Two battery trays lie across the robot's frame, and each needs a rail under its middle to rest on and slide along. That makes two rails a robot, 40 a year.

The rail is welded between two frame tubes of stainless steel, 30 mm square, whose facing sides are 610 mm apart. Take their top faces as the datum: the tray's flat underside slides over them and over the rail at the same level. Two pins stick 6 mm down from the tray and straddle the rail, with 22 mm between them, to guide the tray as it is drawn out. Stay within 30 mm below the datum, or the rail costs ground clearance.

A loaded tray weighs 22 kg, spread over the length. Allow three times that for bumps. Mud and water reach the rail from below.

The pins settle the width: a 20 mm rail leaves 1 mm on each side, enough to guide without jamming. I use 20 x 20 x 2 tube, 610 mm long and set flush with the frame tubes' tops.

If the rail carries the whole tray, 216 N spread over 610 mm gives 16 N m at the middle. The section there has about 620 mm³, which makes 27 MPa at rest and 80 MPa over bumps. Sag at rest is about 0.5 mm.

Stainless 304 matches the frame for TIG welding and needs no paint, which the sliding tray would scrape off. The tube is only sawn square.

Welding closes both ends, so a 4 mm hole in the middle of the underside lets hot gas out. It also drains the tube, and it leaves the sliding face unbroken.

The model, in CadQuery:

```python
"""Tray runner. x runs along it and z up, from the middle of the tube; the datum, the frame tubes' top faces, lies at z = 10."""

import cadquery as cq

TUBE, WALL, TUBE_R = 30, 2, 3
FRAME_X = 335
INNER_X = FRAME_X - TUBE
RUNNER = 20
VENT = 4


def bar(size, radius):
    """A square bar along x with rounded long edges."""
    return cq.Workplane("YZ").rect(size, size).extrude(INNER_X, both=True).edges("|X").fillet(radius)


result = (
    bar(RUNNER, TUBE_R)
    .cut(bar(RUNNER - 2 * WALL, TUBE_R - WALL))
    .faces("<Z")
    .workplane(origin=(0, 0, -RUNNER / 2))
    .hole(VENT, 2 * WALL)
)
```
